Rain must not reach the live blades of an overhead cable clamp. Each of its two like jaws gets one of these seals.

Datum: jaw face and bolt axis, heights towards the cables.

- The face has troughs along x: R10, 5.7 deep, at y = 19; R9.5, 3 deep, at y = −15. Both jaws offer a face of x = ±15.6, y = −24.6 to 28.6.
- Two blades, 1.9 mm thick, at x = ±10.6, from y = −21.3 to 24.3. Tips stand 0.4 to 1.6 mm high at the main and 3.0 to 3.1 mm at the service wire, between flats 3.4 mm high. Between the cables, from y = −8.2 to 12, the blades stand 2.2 mm high. The blades must pierce the seal as the clamp closes.
- A moat 1 mm wide surrounds each blade in the jaw, down to 6.6 mm below the face and to 9.2 mm under the main trough, and must be shut even with no cable present.
- Cables: 7 to 16 mm and 4.5 to 11 mm, to be centred over the teeth.
- A sleeve, 11.4 mm square and tapering to 10.9 mm, passes through with ribs within x = ±5.6, y = −12 to 14. The upper jaw weighs 0.6 N and should stay where it is lifted.
- 90 °C, outdoors.

EPDM stands weather and 90 °C, and a moulded part can combine pad, ridges and plugs in one piece.

The pad is 0.9 mm thick and follows both troughs. Over each blade stand ridges 5.8 mm wide at the crest, with seats of R8.3 for the main and R8.6 for the service wire. These guide a cable to the middle and press round the punctures. Blind grooves 1.65 mm wide grip the 1.9 mm blades and leave a 0.8 mm skin over the middle tips.

Round each blade a plug 2.3 mm long enters the moat. Its wall is 1.25 mm thick in a 1 mm gap, so it is squeezed by 20% with or without a cable.

The window clears the ribs. Two cheeks reach in to 5.2 mm from the axis and rub on the sleeve, whose half width is 5.7 mm at the foot and about 5.5 mm near the top. Whether that holds the lifted jaw must be tested.

The model, in build123d:

```python
"""Seal."""

from build123d import *

DRAFT = 0.6
EDGE_R = 0.5
MAIN_Y, SERVICE_Y = 19, -15
TROUGHS = [(MAIN_Y, 10, 5.7), (SERVICE_Y, 9.5, 3)]  # place, radius, depth
BLADE_X = 10.6
BLADE_T = 1.9
BLADE_DEPTH = 11
TEETH = [(SERVICE_Y, 1.9, 3.2, (3.1, 3, 3, 3.1)), (MAIN_Y, 2.8, 3.8, (1.6, 0.4, 0.4, 1.3))]  # place, pitch, height, tips
ROOT_LAND = 0.6
ANVIL = [(4.4, 3.4), (6.3, 3.3)]  # at each side of the service teeth; opposite anvils butt before the tips can meet
WAIST_Z, WAIST_ENDS = 2.2, (-8.2, 12)  # the waist carries the jaw's bending, and its rear end is the depth stop of the main teeth
TANG = (-18.4, 22)  # the part that is pressed into the slot
BLADE_ENDS = (SERVICE_Y - ANVIL[1][0], MAIN_Y + 2 * TEETH[1][1] - ROOT_LAND / 2)
PAD_T, PAD_HALF, PAD_ENDS = 0.9, 15.4, (-24, 26.6)
RIDGE_W, RIDGE_SLOPE, INNER_HORN = 5.8, 12, 5
RIDGES = [(SERVICE_Y, 14, 6.2, 8.6, 3.8), (MAIN_Y, 12.6, 3.2, 8.3, 1.2)]  # place, length, height, seat radius, seat floor
COVER_W, COVER_L, COVER_H = 4.8, 22, 3  # over the blade between the cables
SEAL_GRIP, SEAL_SKIN = 0.25, 0.8  # tight on the blade and in the well; the teeth pierce the skin
PLUG_T, PLUG_L = 1, 2.3  # a plug is squeezed into the mouth of a well all round each blade, with room under it to bulge
WELL_DEPTHS, WELL_RAMP = (6.6, 9.2), (11, 15)  # deeper under the main trough
CHEEK_L, CHEEK_GRIP = 7, 1  # two cheeks rub on the sleeve and keep the open jaw up
FACE_Z = 20
BASE_HALF = 17
FRONT_Y = -24.6
REAR_Y = 28.6
SLEEVE_W = 11.4
GUIDE_RIB_ENDS = (-12, 14)
WAY_W = 12.1
BELOW = (Align.CENTER, Align.MAX)


def outline(points):
    with BuildSketch() as sketch:
        with BuildLine():
            Polyline(points, close=True)
        make_face()
    return sketch.sketch


def jaw_section(skin=0):
    """What lies under the jaw face, or under a skin on it."""
    with BuildSketch() as sketch:
        with Locations((0, skin)):
            Rectangle(4 * REAR_Y, 2 * FACE_Z, align=BELOW)
        for y, radius, depth in TROUGHS:
            with Locations((y, radius - depth)):
                Circle(radius - skin, mode=Mode.SUBTRACT)
    return sketch.sketch


def wells(grip=0):
    """The wells round both blades; wider by grip, their mouths are the seal's plugs."""
    (front, rear), (shallow, deep) = BLADE_ENDS, (-depth for depth in WELL_DEPTHS)
    floor = [(FRONT_Y, shallow), *zip(WELL_RAMP, (shallow, deep)), (TANG[1] + PLUG_T, deep), (rear + PLUG_T + SEAL_GRIP, shallow)]
    with BuildPart() as solid:
        with BuildSketch():
            with Locations((0, (front + rear) / 2)), GridLocations(2 * BLADE_X, 0, 2, 1):
                RectangleRounded(BLADE_T + 2 * PLUG_T + grip, rear - front + 2 * PLUG_T + grip, PLUG_T + grip / 2)
        extrude(amount=-BLADE_DEPTH, taper=DRAFT)
        with BuildSketch(Plane.YZ):
            add(outline([*floor, (REAR_Y, PAD_T), (FRONT_Y, PAD_T)]))
        extrude(amount=BASE_HALF, both=True, mode=Mode.INTERSECT)
    return solid.part


def seal_slits():
    """The blind groove that grips each blade; it ends a skin under the cables' seats."""
    front, rear = BLADE_ENDS
    with BuildPart() as slits:
        with BuildSketch(Plane.YZ.offset(BLADE_X), Plane.YZ.offset(-BLADE_X)):
            for end, top in ((rear, WAIST_Z), (WAIST_ENDS[0], ANVIL[0][1])):
                with Locations(((front + end) / 2, top)):
                    Rectangle(end - front - SEAL_GRIP, top + BLADE_DEPTH, align=BELOW)
            for y, length, height, radius, floor in RIDGES:
                with Locations((y, floor + radius)):
                    Circle(radius + SEAL_SKIN, mode=Mode.SUBTRACT)
        extrude(amount=(BLADE_T - SEAL_GRIP) / 2, both=True)
    return slits.part


front, rear = PAD_ENDS
jaw, under_plugs = (extrude(Plane.YZ * jaw_section(skin), BASE_HALF, both=True) for skin in (0, -PLUG_L))
with BuildPart() as seal:
    with BuildSketch(Plane.YZ):
        add(jaw_section(PAD_T))
    extrude(amount=PAD_HALF, both=True)
    with BuildSketch(Plane.XY.offset(COVER_H)):  # covers over the blades' waists, and cheeks at the sleeve
        with Locations((0, (MAIN_Y + SERVICE_Y) / 2)), GridLocations(2 * BLADE_X, 0, 2, 1):
            Rectangle(COVER_W, COVER_L)
        Rectangle(2 * BLADE_X, CHEEK_L + 2 * EDGE_R)
    extrude(amount=-BLADE_DEPTH, taper=-RIDGE_SLOPE)
    for y, length, height, radius, floor in RIDGES:
        with BuildSketch(Plane.XY.offset(height)):
            with Locations((0, y)), GridLocations(2 * BLADE_X, 0, 2, 1):
                Rectangle(RIDGE_W, length)
        extrude(amount=-BLADE_DEPTH, taper=-RIDGE_SLOPE)
        with Locations((0, y, floor + radius)):
            Cylinder(radius, 2 * PAD_HALF, rotation=(0, 90, 0), mode=Mode.SUBTRACT)
    with BuildSketch(Plane.YZ):  # the pad ends flush with the rear lip
        add(outline([(front, -BLADE_DEPTH), (REAR_Y, -BLADE_DEPTH), (REAR_Y, 0), (rear, 0), (rear, INNER_HORN),
                     (SERVICE_Y, INNER_HORN), (front, BLADE_DEPTH)]))
    extrude(amount=PAD_HALF, both=True, mode=Mode.INTERSECT)
    add(jaw, mode=Mode.SUBTRACT)
    add((wells(SEAL_GRIP) & jaw) - under_plugs)
    add(seal_slits(), mode=Mode.SUBTRACT)
    with BuildSketch():  # window for the sleeve and the guide ribs; rain drains through it
        with Locations((0, sum(GUIDE_RIB_ENDS) / 2)):
            RectangleRounded(WAY_W, GUIDE_RIB_ENDS[1] - GUIDE_RIB_ENDS[0] + 2 * EDGE_R, EDGE_R)
        with GridLocations(SLEEVE_W - CHEEK_GRIP + CHEEK_L, 0, 2, 1):
            Rectangle(CHEEK_L, CHEEK_L, mode=Mode.SUBTRACT)
    extrude(amount=BLADE_DEPTH, both=True, mode=Mode.SUBTRACT)

result = seal.part
```
